- Main rail of a toy crane's jib; one on each side, 100,000 a year.
- Datum: the winch axle, a cross-shaped axle 4.7 mm over the tips that turns in the rail at 115 rpm. Distances run to the rear.
- On the same line: snap pins (4.94 mm, lips 5.2 mm) to the mast at -16 and +16 mm, and to the front rail at -88, -80 and -72 mm; the battery box's axle at +24 mm.
- Roof bricks sit 3.8 mm above that line, on studs at ±4 and ±12 mm.
- A plate's 4.84 mm studs enter from below at +20 and +28 mm; its top is 5.8 mm under the line.
- Beside the winch, 8.5 mm is free between mast and pulley.
- Bending at the front mast pin: 160 N·mm.
- Assembled by hand, reused on an 8 mm grid.

This rail needs side holes, studs above and sockets below, all on the 8 mm grid. That makes it a holed brick: 16 studs and 15 holes, 127.8 mm long, 7.8 mm wide and 9.6 mm high. It reaches from the front rail's last pin to the plate behind the mast in one piece.

It is injection-moulded ABS, open below so that one core forms the inside. Side walls are 1.5 mm and the roof is 1 mm. Each hole runs through a 6.8 mm boss that joins both walls and the roof, so a pin or the winch axle bears along the 6.2 mm between the recessed mouths. The 4.9 mm holes leave the axle 0.2 mm of play, and their recessed mouths catch the pins' lips.

The studs are 4.84 mm with a 3 mm bore, which keeps their walls near those of the brick.

At a hole the section modulus is roughly 60 mm³, so 160 N·mm gives about 3 MPa, which is little for ABS.

CAD program (CadQuery, mm):

```python
"""Brick 1x16. The origin is the middle of its underside, with the studs up and x to the rear; the winch axle's hole is at x = 32, z = 5.8."""

import math
import cadquery as cq

DRAFT = 0.5
LEAN = math.tan(math.radians(DRAFT))
GRIP = 0.04  # interference of a stud in its socket
PITCH = 8
GAP = 0.2  # between neighbouring pieces
WIDTH = PITCH - GAP
BRICK_H = 9.6
ROOF = 1.0
SOCKET = 4.8  # between the walls and pegs under a brick
STUD_D, STUD_H, STUD_BORE = SOCKET + GRIP, 1.7, 3
SEAT_H = 2.2  # the part of a socket that grips has no draft
HOLE_D, HOLE_Z = 4.9, 5.8
RECESS_D, RECESS_FLOOR, RECESS_H = 6, 5.7, 0.8
BOSS_D = 6.8  # round a side hole, inside a brick
POCKET_H = 3


def turned(plane, *outline):
    """A solid about the plane's y axis from its outline in (radius, height)."""
    return cq.Workplane(plane).polyline(outline).close().revolve(360, (0, 0, 0), (0, 1, 0))


def stud():
    r, bore = STUD_D / 2, STUD_BORE / 2
    return turned("XZ", (bore, 0), (r, 0), (r, STUD_H - 0.2), (r - 0.2, STUD_H), (bore, STUD_H))


def pin_hole(length=WIDTH):
    """What a pin hole takes away: along y, with a recess at each mouth."""
    end = length / 2
    half = [
        (HOLE_D / 2 + end * LEAN, end - RECESS_H),
        (RECESS_FLOOR / 2, end - RECESS_H),
        (RECESS_D / 2, end),
        (0, end),
    ]
    return turned("XY", *[(r, -y) for r, y in reversed(half)], (HOLE_D / 2, 0), *half)


def row(part, count, z=0):
    """Copies of a part along x, one pitch apart."""
    return (
        cq.Workplane("XY", origin=(0, 0, z))
        .rarray(PITCH, 1, count, 1)
        .eachpoint(lambda loc: part.val().moved(loc))
    )


def boss(depth):
    """The wall round a side hole, up to the roof."""
    top = depth - HOLE_Z
    foot = BOSS_D / 2 - top * LEAN
    return (
        cq.Workplane("XZ", origin=(0, 0, HOLE_Z))
        .circle(BOSS_D / 2)
        .extrude(WIDTH / 2, both=True)
        .union(
            cq.Workplane("XZ", origin=(0, 0, HOLE_Z))
            .polyline([(-foot, 0), (foot, 0), (BOSS_D / 2, top), (-BOSS_D / 2, top)])
            .close()
            .extrude(WIDTH / 2, both=True)
        )
    )


def sockets(long, depth):
    """The room under a brick: studs are gripped between its walls and its pegs."""
    size = ((long - 1) * PITCH + SOCKET, SOCKET)
    seat = cq.Workplane("XY").rect(*size).extrude(SEAT_H)
    upper = cq.Workplane("XY", origin=(0, 0, SEAT_H)).rect(*size).extrude(depth - SEAT_H, taper=DRAFT)
    pegs = (
        cq.Workplane("XY")
        .rarray(PITCH, 1, long - 1, 1)
        .circle((PITCH - SOCKET) / 2)
        .extrude(POCKET_H)
    )
    return seat.union(upper).cut(pegs).cut(row(boss(depth), long - 1))


def blank(long, wide, height):
    return (
        cq.Workplane("XY")
        .rect(long * PITCH - GAP, wide * PITCH - GAP)
        .extrude(height, taper=DRAFT)
    )


long = 16

result = (
    blank(long, 1, BRICK_H)
    .cut(sockets(long, BRICK_H - ROOF))
    .cut(row(pin_hole(), long - 1, HOLE_Z))
    .union(row(stud(), long, BRICK_H))
)
```
